The welder's shoe presses this cover to run a turntable. 1,000 a year. Measured from the heel's middle at floor level, y to the toe, z up, in mm:

- Hinge: a 4 mm pin, held in the base, at y = 14, z = 11.
- Base: sole with its top at z = 3.5. Its upright walls lie within 18.7 of the centreline at y = 6, 27.3 at y = 60 and 28.8 at y = 110. They are 15 high, with a toe wall to z = 26 at y = 108 to 110.
- Switch plunger: top at (0, 72, 23.5); trips after 1.2 of travel and bottoms at 2.2. A rubber pad 8 across and 2 thick touches it.
- Spring: 10 outside, 26 long when fitted, standing at (15, 92, 3.5).
- A 5 mm cable leaves at the toe, at z = 13.
- It must bear 700 N, with wet soles.

The treadle is a thin shell over the base: 2 mm side walls and a 2.5 mm roof that slopes from 19 mm at the heel to 39 at the toe. Side walls clear the base by 0.7 mm.

The lower edge does the stopping. Behind the pin it rests on the sole and sets the upper position. Ahead of the pin it rises at 4°, so it lies flat on the sole when pressed, and 700 N passes down the walls. If the shoe covers 80 mm, the roof between the walls sees about 59 MPa.

At 58 mm from the pin, 4° gives 4.06 mm. With the pin central in its holes, the rubber pad starts 2.05 mm above the plunger and pushes it 2.0 mm: past the trip point, short of the end. At rest the spring takes up the holes' 0.2 mm of play and tips the treadle on its heel edge, so the pad waits 0.2 × 72 / 14 = 1.0 mm higher, about 3.1 mm above the plunger. The sole still sets the pressed position, so the 2.0 mm stands.

The roof has a seat for the pad and a stub for the spring. The toe edge is cut up to clear the cable. Pin holes are 4.4 mm, so the treadle turns freely. Investment casting in A356 forms the shell, including 0.3 mm tread ribs every 4 mm.

CAD program (CadQuery, mm):

```python
"""Treadle."""

from math import radians, tan
import cadquery as cq

PIN_D = 4
PEDAL_PLAN = ((20, 0), (30, 60), (31, 120))  # half width and place of heel, waist and toe
SOLE_T, PEDAL_WALL, PEDAL_PIN, PEDAL_STROKE = 3.5, 2, (14, 11), 4
TREADLE_HEEL, TREADLE_TOE, TREADLE_SKIRT, TREAD_PITCH, TREAD_HEIGHT = 19, 39, (112, 23), 4, 0.3
TREADLE_T = 2.5
PLUNGER_Y = 72
SWITCH_Z = 4.8
PLUNGER_FREE = 18.7
BUMPER, BUMPER_GAP = (8, 2), 2.05  # rubber, so that the plunger may bottom
PEDAL_SPRING_AT = (15, 92)
PEDAL_SPRING = (10, 1.2, 26)


def boss(d, length, at):
    return cq.Workplane("XY", origin=at).circle(d / 2).extrude(length)


def profile(points, half_width):
    """A side view, extruded to both sides of the middle."""
    return cq.Workplane("YZ").polyline(points).close().extrude(half_width, both=True)


def pedal_plan():
    """The pedal seen from above: two bowed sides between a straight heel and toe."""
    heel, waist, toe = PEDAL_PLAN
    return (
        cq.Workplane("XY")
        .moveTo(*heel)
        .threePointArc(waist, toe)
        .lineTo(-toe[0], toe[1])
        .threePointArc((-waist[0], waist[1]), (-heel[0], heel[1]))
        .close()
    )


def treadle_top(y):
    return TREADLE_HEEL + (TREADLE_TOE - TREADLE_HEEL) * y / PEDAL_PLAN[2][1]


PLUNGER_TOP = SWITCH_Z + PLUNGER_FREE
BUMPER_Z = PLUNGER_TOP + BUMPER_GAP + BUMPER[1]


def treadle_casting():
    toe, (skirt, lip) = PEDAL_PLAN[2][1], TREADLE_SKIRT
    lift = SOLE_T + (skirt - PEDAL_PIN[0]) * tan(radians(PEDAL_STROKE))
    side = [(0, SOLE_T), (PEDAL_PIN[0], SOLE_T), (skirt, lift), (skirt + 2, lip), (toe, lip + 4), (toe, TREADLE_TOE), (0, TREADLE_HEEL)]
    room = [(0, 0), (toe, 0), (toe, TREADLE_TOE - TREADLE_T), (0, TREADLE_HEEL - TREADLE_T)]
    seat = SOLE_T + PEDAL_SPRING[2]

    hollow = (
        pedal_plan()
        .offset2D(-PEDAL_WALL)
        .extrude(TREADLE_TOE)
        .edges("|Z")
        .fillet(1)
        .intersect(profile(room, 50))
        .cut(boss(BUMPER[0] + 1, 10, (0, PLUNGER_Y, BUMPER_Z)))
        .cut(boss(PEDAL_SPRING[0] + 1, 10, (*PEDAL_SPRING_AT, seat)))
        .cut(boss(PEDAL_SPRING[0] - 3.5, -4, (*PEDAL_SPRING_AT, seat)))
    )

    treadle = (
        pedal_plan()
        .extrude(TREADLE_TOE + 1)
        .edges("|Z")
        .fillet(3)
        .intersect(profile(side, 50))
        .faces(cq.selectors.NearestToPointSelector((0, toe / 2, treadle_top(toe / 2))))
        .edges()
        .fillet(1.5)
        .cut(hollow)
    )
    for y in range(14, toe - 4, TREAD_PITCH):
        rib = [(y + u, treadle_top(y + u) + v) for u, v in ((-1.5, -0.1), (1.5, -0.1), (0, TREAD_HEIGHT))]
        treadle = treadle.union(profile(rib, min(17 + y / 6, 26)))
    return treadle


pin_holes = cq.Workplane("YZ").center(*PEDAL_PIN).circle((PIN_D + 0.4) / 2).extrude(50, both=True)

result = treadle_casting().cut(pin_holes)
```
